The operator of a drilling machine picks one of three feeds by turning this part up to 29.3 degrees either way from the middle. Counted inward from the front of the face plate, it runs in a 16 mm bore in a cast cover from 2 to 14 mm deep, and carries behind it a crank 12 mm thick with a 16 mm bore, whose pin at 45 mm radius needs 105 N to leave a detent; in front it carries a flat ring scale 1 mm thick, read against an index line that starts 37 mm above the axis, and a hand lever of 10 mm bar with an M8 stud 12 mm long, leaning 25 degrees out from the face. Hands, coolant and iron dust touch the front, and 300 are made a year.

Leaving a detent takes 105 N x 45 mm = 4.7 N m. On the rim of a 44 mm knob that would be 215 N, too much for fingers, so the knob is mainly a socket for the lever. Its 44 mm give the M8 stud full depth on a slanted spot face.

Behind the knob a skirt of 76 mm carries the scale. Its 38 mm radius just covers the start of the index line, so no bare face shows between scale and line. Two M3 threads in the skirt hold the scale.

The 15.95 mm shank turns directly in the cover's bore. It is long enough to pass cover and crank, and a 5 mm cross pin joins it to the crank. The pin is sheared by 4,700 / 16 = 290 N at each side, or 15 N/mm². Skirt and crank stand 0.1 and 0.2 mm off their faces, which leaves the selector free to turn.

It is turned in one piece from C45 and chromed, because wet hands and coolant reach it.

The part in build123d (millimetres):

```python
"""Feed selector. z = 0 is the front of the face plate; z points out to the operator, and y down."""

from collections import namedtuple
from math import cos, radians, sin
from build123d import *

RIGHT, BACK, UP = (1, 0, 0), (0, 1, 0), (0, 0, 1)
LEFT, FRONT, DOWN = (-1, 0, 0), (0, -1, 0), (0, 0, -1)
CUT = Mode.SUBTRACT


def polar(r, angle):
    return r * cos(radians(angle)), r * sin(radians(angle))


def facing(at, way=UP, spin=0):
    """A place whose z points along way: for a screw, out of the work."""
    across = RIGHT if way in (UP, DOWN, FRONT, BACK) else BACK if way in (LEFT, RIGHT) else UP
    return Location(Plane(at, x_dir=across, z_dir=way)) * Rot(0, 0, spin)


def circle_of(place, d, count, start=0):
    return [place * Pos(*polar(d / 2, start + 360 * k / count)) for k in range(count)]


RUN = 0.05
PITCH = {3: 0.5, 4: 0.7, 5: 0.8, 6: 1, 8: 1.25, 10: 1.5, 12: 1.75, 16: 2, 20: 2.5, 24: 3}
Screws = namedtuple("Screws", "d length places")
Lever = namedtuple("Lever", "d length thread")
SHEET = 2
LABEL = 1
HEAD_FRONT = -160
COVER_T = 12
CRANK_HUB, CROSS_PIN, O_RING, O_RING_Z = 28, 5, 2, -6
CRANK_T = 12
SELECTOR_D = 16
FEED_SELECTOR_Z = 484
Selector = namedtuple("Selector", "place wall socket")
FEED_SELECTOR = Selector(facing((78, HEAD_FRONT - SHEET, FEED_SELECTOR_Z), FRONT, 180), COVER_T + SHEET, Rot(0, 0, 76) * Pos(0, 0, 18) * Rot(0, 65, 0))
SELECTOR_SEAT = 20
SPEED_LEVER = Lever(10, 96, 8)
FEED_SKIRT = (76, 4)
FEED_KNOB = (44, 40)
FEED_SCALE = Pos(0, 0, FEED_SKIRT[1])
FEED_SCALE_SCREWS = Screws(3, 4, circle_of(Pos(0, 0, LABEL), 58, 2, 16))


def outline(points, plane=Plane.XY, r=0):
    with BuildSketch(plane) as sketch:
        Polygon(*points, align=None)
        if r:
            fillet(sketch.vertices(), r)
    return sketch.sketch


def corners(u0, u1, v0, v1):
    return [(u0, v0), (u1, v0), (u1, v1), (u0, v1)]


def boss(d, z0, z1, *places, mode=Mode.ADD):
    """A cylinder from z0 to z1 of each place."""
    with Locations(*(place * Pos(0, 0, (z0 + z1) / 2) for place in places or [Location()])):
        Cylinder(d / 2, abs(z1 - z0), mode=mode)


def bore(d, z0, z1, *places):
    boss(d, z0, z1, *places, mode=CUT)


def revolved(profile, mode=Mode.ADD, on=Location()):
    """A body of revolution about z from (diameter, z) corners."""
    revolve(on * outline([(d / 2, z) for d, z in profile], Plane.XZ), Axis.Z.located(on), mode=mode)


def turned(start, *steps, mode=Mode.ADD, on=Location()):
    """A stepped shaft or bore from z = start; each step is (diameter, z at its end)."""
    profile, z = [(0, start)], start
    for d, end in steps:
        profile += [(d, z), (d, end)]
        z = end
    revolved([*profile, (0, z)], mode, on)


def rims(*places):
    """The round edges at these (diameter, z)."""
    return [edge for edge in edges().filter_by(GeomType.CIRCLE)
            if any(abs(2 * edge.radius - d) < 0.005 and abs(edge.arc_center.Z - z) < 0.005 for d, z in places)]


def tapped(screws, on=Location(), past=3):
    """Threads for the screws, so many pitches deeper than their tips."""
    bore(screws.d, -screws.length - past * PITCH[screws.d], 0, *(on * place for place in screws.places))


def lever_socket(lever, seat, place):
    """A spot face and a thread for a screwed lever."""
    turned(seat - 1.5 * lever.thread - 3 * PITCH[lever.thread], (lever.thread, seat), (lever.d + 0.5, seat + 40), mode=CUT, on=place)


def crank_place(selector):
    return Pos(0, 0, -selector.wall - 0.2 - CRANK_T)


def cross_pin(selector):
    return crank_place(selector) * facing((0, CRANK_HUB / 2, CRANK_T / 2), FRONT)


def selector_hub(selector, *steps):
    with BuildPart() as part:
        turned(crank_place(selector).position.Z, (SELECTOR_D - RUN, 0.1), *steps)
        chamfer(part.edges().filter_by(GeomType.CIRCLE).sort_by(Axis.Z)[-1], 2)
        chamfer(rims((SELECTOR_D - RUN, crank_place(selector).position.Z)), 1)
        lever_socket(SPEED_LEVER, SELECTOR_SEAT, selector.socket)
        bore(CROSS_PIN, 0, CRANK_HUB, cross_pin(selector))
        if selector is not FEED_SELECTOR:
            revolved(corners(SELECTOR_D - 1.7 * O_RING, SELECTOR_D, O_RING_Z - 0.7 * O_RING, O_RING_Z + 0.7 * O_RING), CUT)
    return part.part


with BuildPart() as part:
    add(selector_hub(FEED_SELECTOR, FEED_SKIRT, FEED_KNOB))
    tapped(FEED_SCALE_SCREWS, FEED_SCALE)

result = part.part
```
